- Job: frame at the bottom of a robot's square column. It holds the lower edges of the column's cladding and closes the gap to the deck cover.
- Datum: column axis and the cover's flat top.
- Deck cover: open inside radius 148, flat from there to radius 168, then falling as a cone by 32 mm over the next 101.
- Cladding: 300 mm square outside, corners cut by 33. Four 3 mm panels, and a bevelled strip 14 mm thick at each corner. All lower edges are 3 mm above the datum, and are put in from above.
- Fixing points: M5 screws at (±113, ±113), with spacers under the cover.
- Inside, posts fill the corners of a 200 mm square, and cables rise up to 137 mm behind the axis, and others run down up to 136 mm in front of it. Outside, cameras start 185 mm from the axis, square to each side.
- No load but the panels' weight.
- Dry, indoors. 10 a year.

The underside has to follow a flat that turns into a cone, and the top needs a groove of changing width. For ten a year I print it in PA12 and paint it black.

The frame is an octagon, 314 mm across its flats, so it shows an even rim of 7 mm round the cladding. Its top is 9 mm above the datum. At the outer corners it reaches down the cone and is about 18 mm tall, so no gap shows.

The groove is 6 mm deep and leaves 3 mm of floor on the flat. It follows panels and corner strips with 0.3 mm of play, enough for paint and for dropping the panels in.

The opening is 282 mm square with wide corner cuts. The material left there takes the four 5.5 mm screw holes, inside the corner strips. The same screws pass through the cover to its spacers.

The model, in CadQuery:

```python
"""Riser foot. z counts from the floor; the datum, the cover's flat top, lies at z = 523."""

import math
import cadquery as cq

DECK_R, DECK_TOP = 269, 479
COVER_RIM, COVER_FLAT_R, COVER_TOP, COVER_SPACER = 491, 168, 523, 113
RISER_HALF, RISER_CORNER, RISER_PANEL_T, RISER_LOW = 150, 33, 3, 526
RISER_FOOT, RISER_FOOT_TOP, RISER_CORNER_T = 157, 532, 14
CLEAR = {2.5: 2.9, 3: 3.4, 4: 4.5, 5: 5.5, 6: 6.6, 8: 9}


def cos(angle):
    return math.cos(math.radians(angle))


def corners(x, y):
    return [(x, y), (-x, y), (-x, -y), (x, -y)]


def octagon(half, corner, z, height):
    return (
        cq.Workplane("XY", origin=(0, 0, z))
        .rect(2 * half, 2 * half)
        .extrude(height)
        .edges("|Z")
        .chamfer(corner)
    )


def under_cover():
    points = [(0, DECK_TOP - 20), (DECK_R, DECK_TOP - 20), (DECK_R, COVER_RIM), (COVER_FLAT_R, COVER_TOP), (0, COVER_TOP)]
    return cq.Workplane("XZ").polyline(points).close().revolve(360, (0, 0, 0), (0, 1, 0))


CORNER_R = (2 * RISER_HALF - RISER_CORNER) * cos(45)


def corner_section(play=0):
    """As (across, outward): a bevelled strip whose bevels carry the panels."""
    face, t = RISER_CORNER * cos(45) - RISER_PANEL_T / cos(45) + play / 2, RISER_CORNER_T
    half = [(face, play), (face + t - 2 + play, 2 - t), (face + t - 2 + play, -t - play)]
    return [(round(u, 2), w) for u, w in half] + [(-round(u, 2), w) for u, w in half[::-1]]


def riser_octagon(half, z, height):
    """The riser's outline, grown evenly to this half width."""
    return octagon(half, RISER_CORNER + (half - RISER_HALF) * (2 - 1 / cos(45)), z, height)


# groove for panels and corners
groove = riser_octagon(RISER_HALF + 0.3, RISER_LOW, 10).cut(
    riser_octagon(RISER_HALF - RISER_PANEL_T - 0.3, RISER_LOW, 10)
)
strip = (
    cq.Workplane("XY", origin=(0, 0, RISER_LOW))
    .polyline(corner_section(0.3))
    .close()
    .extrude(10)
    .translate((0, CORNER_R, 0))
)
for angle in range(45, 360, 90):
    groove = groove.union(strip.rotate((0, 0, 0), (0, 0, 1), angle))

holes = (
    cq.Workplane("XY", origin=(0, 0, RISER_FOOT_TOP))
    .pushPoints(corners(COVER_SPACER, COVER_SPACER))
    .circle(CLEAR[5] / 2)
    .extrude(-12)
)

result = (
    riser_octagon(RISER_FOOT, RISER_FOOT_TOP, -30)
    .cut(under_cover())
    .cut(octagon(RISER_HALF - 9, 68, RISER_FOOT_TOP, -30))
    .cut(groove)
    .cut(holes)
)
```
